- Tilting head of a table stand for a ring light; it carries the lamp's mounting stud.
- Datum: tilt bolt axis, z up.
- Hub: a fork 8.2 mm wide at the bolt, cheeks of 7.5 mm radius, M5 bolt. Its round top, 34 mm across, lies 10.5 mm below the bolt.
- A rubber friction washer, 14 × 0.5 mm, goes on each side between head and fork, lightly squeezed from the start.
- Stud: 1/4-20 steel screw, 17 mm long, hexagon head 10 across flats and 3 high. Its tip stands at z = 37.2, and it must never turn or pull out.
- Lock disc on the stud: 34 mm diameter, underside at z = 26.2, with a central boss of 14.4 mm reaching 1.4 mm lower.
- Tilt at least 80° each way. Worst tilting moment 1.2 N m; a hand may press down with 50 N.
- Volume: 100,000 a year.

A stud that must never turn is best moulded in. The head is glass-filled nylon round the stud's hexagon, with at least 3 mm of plastic outside its corners and 4.4 mm above it.

The lug is 7.3 mm thick. With two washers it makes 8.3 mm in the 8.2 mm fork, so the rubber is squeezed from the start. Its 7.2 mm radius backs the whole washer.

The tilt sets the shape above. The platform's underside is 19.5 mm from the bolt, beyond the hub's 17 mm radius, so it passes beside the hub at 90°. The collar between them is 18 mm across and clears the hub's top by 1.5 mm in that position.

The 10.5 mm wide neck is cored from one side to a 2.4 mm web. At 1.2 N m it sees 1,200 / 117 mm³, about 10 MPa. The platform is 34 mm across like the disc, with six pockets between ribs to avoid a thick lump, and a 16 mm recess for the disc's boss.

The model, in FreeCAD:

```python
"""Head."""

from math import cos, pi, radians, sin, tan

import FreeCAD as App
import Part
from FreeCAD import Vector

DRAFT = 1
PLAY = 0.2  # between mouldings that slide, nest or latch
UNC_D = 6.35
DISC_INSERT_L = 6.4
STUD_L = 17
STUD_PROUD = 6
STUD_AF = 10
STUD_HEAD = 3
SOCKET_D = 14.4
LUG_R, LUG_T, LUG_W = 7.2, 7.3, 10.5
BOLT_HOLE = 5.3
COLLAR_D, COLLAR_Z, PLATFORM_Z, PLATFORM_TOP = 18, 13.5, 19.5, 26
DISC_D, DISC_H, DISC_Z = 34, 5, PLATFORM_TOP + PLAY
DISC_BOSS = DISC_INSERT_L - DISC_H
STUD_Z = DISC_Z + DISC_H + STUD_PROUD - STUD_L

X, Y, Z = Vector(1, 0, 0), Vector(0, 1, 0), Vector(0, 0, 1)
SLOPE = tan(radians(DRAFT))


def prism(points, direction):
    """Closed polygon through the points, extruded."""
    return Part.Face(Part.makePolygon(points + points[:1])).extrude(direction)


def pockets(r0, r1, z0, z1):
    """Six pockets between radial ribs."""
    depth = z0 - z1
    inset = depth * SLOPE
    top = Vector(0, 0, z0)
    ring = Part.makeCone(r1, r1 - inset, depth, top, -Z).cut(
        Part.makeCone(r0, r0 + inset, depth, top, -Z)
    )
    half = 1.4 / 2
    x = -r1 - 1
    rib = prism(
        [
            Vector(x, -half, z0), Vector(x, half, z0),
            Vector(x, half + inset, z1), Vector(x, -half - inset, z1),
        ],
        X * (2 * (r1 + 1)),
    )
    for angle in (0, 60, 120):
        ring = ring.cut(rib.rotated(Vector(), Z, angle))
    return ring


def make_stud():  # 1/4-20 UNC
    r = STUD_AF / cos(radians(30)) / 2
    corners = [Vector(r * cos(i * pi / 3), r * sin(i * pi / 3), STUD_Z) for i in range(6)]
    stud_head = prism(corners, Z * -STUD_HEAD)
    return stud_head.fuse(Part.makeCylinder(UNC_D / 2, STUD_L, Vector(0, 0, STUD_Z)))


def core_outline(y, r):
    """Rectangle with corners of radius r about fixed centres."""
    cx = (LUG_W - 4.5) / 2 - 0.8
    cz = (COLLAR_Z - LUG_R - 0.8) / 2 - 0.8
    mid_z = (LUG_R + COLLAR_Z) / 2
    corners = []
    for i, (sx, sz) in enumerate([(1, 1), (-1, 1), (-1, -1), (1, -1)]):
        angles = [radians(90 * i + a) for a in (0, 45, 90)]
        corners.append(
            [Vector(sx * cx + r * cos(a), y, mid_z + sz * cz + r * sin(a)) for a in angles]
        )
    edges = []
    for i, corner in enumerate(corners):
        edges.append(Part.Arc(*corner).toShape())
        edges.append(Part.LineSegment(corner[2], corners[(i + 1) % 4][0]).toShape())
    return Part.Wire(edges)


turned = prism_profile = Part.Face(Part.makePolygon([
    Vector(x, 0, z)
    for x, z in [
        (0, COLLAR_Z - 0.3), (COLLAR_D / 2, COLLAR_Z), (COLLAR_D / 2, PLATFORM_Z - 0.3),
        (DISC_D / 2, PLATFORM_Z), (DISC_D / 2, PLATFORM_TOP), (0, PLATFORM_TOP),
        (0, COLLAR_Z - 0.3),
    ]
]))
head = turned.revolve(Vector(), Z, 360)
rims = [  # every circular edge below the platform's top
    e for e in head.Edges
    if len(e.Vertexes) == 1 and e.Vertexes[0].X > 1 and e.Vertexes[0].Z < PLATFORM_TOP - 1
]
head = head.makeFillet(0.6, rims)

half_t = LUG_T / 2
inset = half_t * SLOPE
neck = prism(
    [
        Vector(-LUG_W / 2, 0, 0), Vector(-LUG_W / 2 + inset, -half_t, 0),
        Vector(LUG_W / 2 - inset, -half_t, 0), Vector(LUG_W / 2, 0, 0),
        Vector(LUG_W / 2 - inset, half_t, 0), Vector(-LUG_W / 2 + inset, half_t, 0),
    ],
    Z * (COLLAR_Z + 1),
)
lug = neck.multiFuse([
    Part.makeCone(LUG_R, LUG_R - inset, half_t, Vector(), Y),
    Part.makeCone(LUG_R, LUG_R - inset, half_t, Vector(), -Y),
])
bolt_hole = Part.makeCylinder(BOLT_HOLE / 2, 2 * LUG_T, Vector(0, -LUG_T, 0), Y)

core_depth = LUG_T - 2.4
core = Part.makeLoft(  # cored from behind
    [
        core_outline(LUG_T / 2, 0.8),
        core_outline(LUG_T / 2 - core_depth, 0.8 - core_depth * SLOPE),
    ],
    True,
    True,
)

socket_r = (SOCKET_D + 1.6) / 2
socket = Part.makeCone(
    socket_r, socket_r - DISC_BOSS * SLOPE, DISC_BOSS, Vector(0, 0, PLATFORM_TOP), -Z
)

head = (
    head.fuse(lug)
    .cut(bolt_hole)
    .cut(core)
    .cut(socket)
    .cut(pockets(7.5, DISC_D / 2 - 2, PLATFORM_TOP, PLATFORM_Z + 2.5))
    .cut(make_stud())
    .removeSplitter()
)

result = head
Part.show(result)
```
